Closes the upper rear of a robot's turret over an upright motor. Datum: the turning axis at the floor; x forward, y to the motor's side, z up, in mm.
- In side view its joint with the turret runs through (-150, 407), (0, 485), (0, 560) and (160, 710).
- It continues the turret's surface: a rear wall leaning 11°, a crown of R52 about (-8, 604) and a top rising 10° forward. The side face is at y = -72; an arm swings past at y = -90, and a stop buffer on it at y = -75.5, so nothing may stand out from this face.
- A second cover seals against it on a plane through y = 172, z = 361 that leans 24°.
- Tapped M5 lugs lie under x -89, z 459 (y -30 and 90) and x 105, z 676 (y -48 and -2).
- On top, at (30, -30), it carries a cable elbow: flange 68 square, four M5 on 54. A 32 mm plug must pass beside other cables.
- IP54; 400 a year.

The surface curves and has to match a cast turret, so the hood is a sand casting too, in A356 with a 4 mm wall.

A cast edge is too uneven to seal on metal. I leave a 2 mm gap to the turret and fill it with 3 mm foam. At each of the four screws a Ø10 boss inside the wall bridges the gap, so that tightening can't crush the foam. The button heads sit on flat spot faces, 11 mm across and 1.5 mm deep.

Toward the second cover the edge thickens into a land 12 mm wide and 7 mm thick, which gives that cover's seal a firm face.

The cable elbow is tugged whenever the arm moves, and 4 mm is too little thread for M5. A pad inside brings the wall to 8 mm there. Its hole is 46 mm wide, so a 32 mm plug gets past the other cables.

The model, in FreeCAD:

```python
"""Hood."""

import math

import FreeCAD as App
import Part
from FreeCAD import Vector


def sin(angle):
    return math.sin(math.radians(angle))


def cos(angle):
    return math.cos(math.radians(angle))


def tan(angle):
    return math.tan(math.radians(angle))


def corners(x, y):
    return [(x, y), (-x, y), (-x, -y), (x, -y)]


def shift(x, y, z):
    return App.Placement(Vector(x, y, z), App.Rotation())


J2_X, J2_Z = 170, 535  # the shoulder axis, ahead of the turning axis and above the floor
DRAFT = 1.2
COVER_WALL = 4
FOAM_GAP = 2
SPACER_D = 10  # outside of the bosses that set a foam gasket's squeeze
SPOT_D, SPOT_DEPTH = 11, 1.5  # spot faces under the button heads on cast covers
SCREW_D, SCREW_CLEAR = 5, 5.5
CLAMP_W = 68
CLAMP_PITCH = 54
CLAMP_HOLE = 46
CLAMP_WALL = 8

CHEEK_Y = -72  # the face of turret and hood toward the arm
TOWER_R, TOWER_Y, DECK_Z = 150, 180, 361
REAR_SLOPE, CROWN = 11, (-8, 604, 52)
TOP_SLOPE = math.degrees(math.atan2(J2_Z - CROWN[1], J2_X - CROWN[0]) + math.asin((TOWER_R - CROWN[2]) / math.hypot(J2_X - CROWN[0], J2_Z - CROWN[1])))
SEAM_SLOPE, SEAM_Y = 24, 172
SEAM = App.Placement(Vector(0, SEAM_Y, DECK_Z), App.Rotation(Vector(1, 0, 0), SEAM_SLOPE - 90))
SEAM_LAND = 12
HOOD_LINE = [(-150, 407), (0, 485), (0, 560), (160, 710), (-150, 710)]  # what the hood takes of the tower
TURRET_WALL = 7


def on_wall(circle, angle, along, y, draft=DRAFT):
    """A frame on a drafted wall that is stretched round the circle (x, z, r) and looks out at the angle."""
    x, z, r = circle
    out, run = Vector(cos(angle), 0, sin(angle)), Vector(-sin(angle), 0, cos(angle))
    normal = out + Vector(0, math.copysign(tan(draft), y), 0)
    normal.normalize()
    origin = Vector(x, y, z) + out * (r - abs(y) * tan(draft)) + run * along
    return App.Placement(origin, App.Rotation(run, normal.cross(run), normal, "ZXY"))


BOSS = (J2_X, J2_Z, TOWER_R)
HOOD_SPOTS = [on_wall(CROWN, 180 - REAR_SLOPE, 158, y) for y in (-30, 90)] + [on_wall(BOSS, 90 + TOP_SLOPE, 40, y) for y in (-48, -2)]
HOOD_CLAMP = on_wall(BOSS, 90 + TOP_SLOPE, 116, -30)
HOOD_CLAMP_SCREWS = [HOOD_CLAMP * shift(x, y, 0) for x, y in corners(CLAMP_PITCH / 2, CLAMP_PITCH / 2)]


def pins(places, d, low, high):
    """A cylinder at each place, from low to high along its z."""
    return [Part.makeCylinder(d / 2, high - low, Vector(0, 0, low)).transformed(place.toMatrix()) for place in places]


def section(angle, inner, inset):
    """The tower's drafted cross-section, seen from the crown's axis at the angle; inner is its near side."""
    x, z, r = CROWN
    r -= inset
    cheek, edge = CHEEK_Y + inset, max(8 - inset, 4)

    def point(out, y):
        return Vector(x + out * cos(angle), y, z + out * sin(angle))

    # the rounded edge between the cheek and the drafted wall
    corner = r + cheek * tan(DRAFT)
    half = 45 + DRAFT / 2
    trim = edge / tan(half)
    middle = point(corner - trim + edge * cos(half), cheek + edge - edge * sin(half))
    start = point(corner - trim, cheek)
    end = point(corner + trim * sin(DRAFT), cheek + trim * cos(DRAFT))

    points = [end, point(r, 0), point(r - TOWER_Y * tan(DRAFT), TOWER_Y), point(inner, TOWER_Y), point(inner, cheek), start]
    edges = [Part.makeLine(a, b) for a, b in zip(points, points[1:])]
    edges.append(Part.Arc(start, middle, end).toShape())
    return Part.Face(Part.Wire(edges))


def tower(inset=0):
    """The upper rear of the block that turret and hood are cut from."""
    top, rear = 90 + TOP_SLOPE, 180 - REAR_SLOPE
    inner, length = -100, 250  # both reach past the hood's share
    crown = section(top, 0, inset).revolve(Vector(CROWN[0], 0, CROWN[1]), Vector(0, -1, 0), rear - top)
    roof = section(top, inner, inset).extrude(Vector(sin(top), 0, -cos(top)) * length)
    back = section(rear, inner, inset).extrude(Vector(-sin(rear), 0, cos(rear)) * length)
    return crown.multiFuse([roof, back]).removeSplitter()


def hood_share(gap=0):
    points = [Vector(x, 0, z) for x, z in HOOD_LINE]
    ways = [(b - a).normalize() for a, b in zip(points, points[1:] + points[:1])]
    inward = [Vector(-way.z, 0, way.x) for way in ways]
    outline = []
    for k, point in enumerate(points):
        a, b = inward[k - 1], inward[k]
        outline.append(point + (a + b) * (gap / (1 + a.dot(b))))
    face = Part.Face(Part.makePolygon(outline + outline[:1]))
    face.translate(Vector(0, CHEEK_Y - 10, 0))
    return face.extrude(Vector(0, TOWER_Y - CHEEK_Y + 20, 0))


def below_seam(offset=0):
    """All that lies under the seam, or under a plane offset from it."""
    block = Part.makeBox(2000, 2000, 2000, Vector(-1000, -1000, offset - 2000))
    return block.transformed(SEAM.toMatrix())


def hood_room():
    room = tower(COVER_WALL).common(below_seam(-TURRET_WALL))
    room = room.fuse(tower(SEAM_LAND)).removeSplitter()
    # a pad inside for the cable clamp's screws
    pad = Part.makeBox(CLAMP_W, CLAMP_W, CLAMP_WALL, Vector(-CLAMP_W / 2, -CLAMP_W / 2, -CLAMP_WALL))
    return room.cut(pad.transformed(HOOD_CLAMP.toMatrix()))


def hood_casting():
    hood = tower().common(hood_share(FOAM_GAP)).common(below_seam())
    hood = hood.cut(hood_room())
    hood = hood.cut(pins([HOOD_CLAMP], CLAMP_HOLE, -CLAMP_WALL - 2, 1))
    # bosses inside the cover, which the screws draw down on metal
    bottom = -COVER_WALL - FOAM_GAP
    return hood.fuse(pins(HOOD_SPOTS, SPACER_D, bottom, bottom + FOAM_GAP + 1)).removeSplitter()


hood = hood_casting()

# clearance holes through the cast wall, with a flat seat for each head
hood = hood.cut(pins(HOOD_SPOTS, SCREW_CLEAR, -COVER_WALL - FOAM_GAP - 0.5, -SPOT_DEPTH + 0.5))
hood = hood.cut(pins(HOOD_SPOTS, SPOT_D, -SPOT_DEPTH, 1))

# the tapped holes of the cable clamp
hood = hood.cut(pins(HOOD_CLAMP_SCREWS, SCREW_D, -CLAMP_WALL - 1, 1))

result = hood.removeSplitter()
Part.show(result)
```
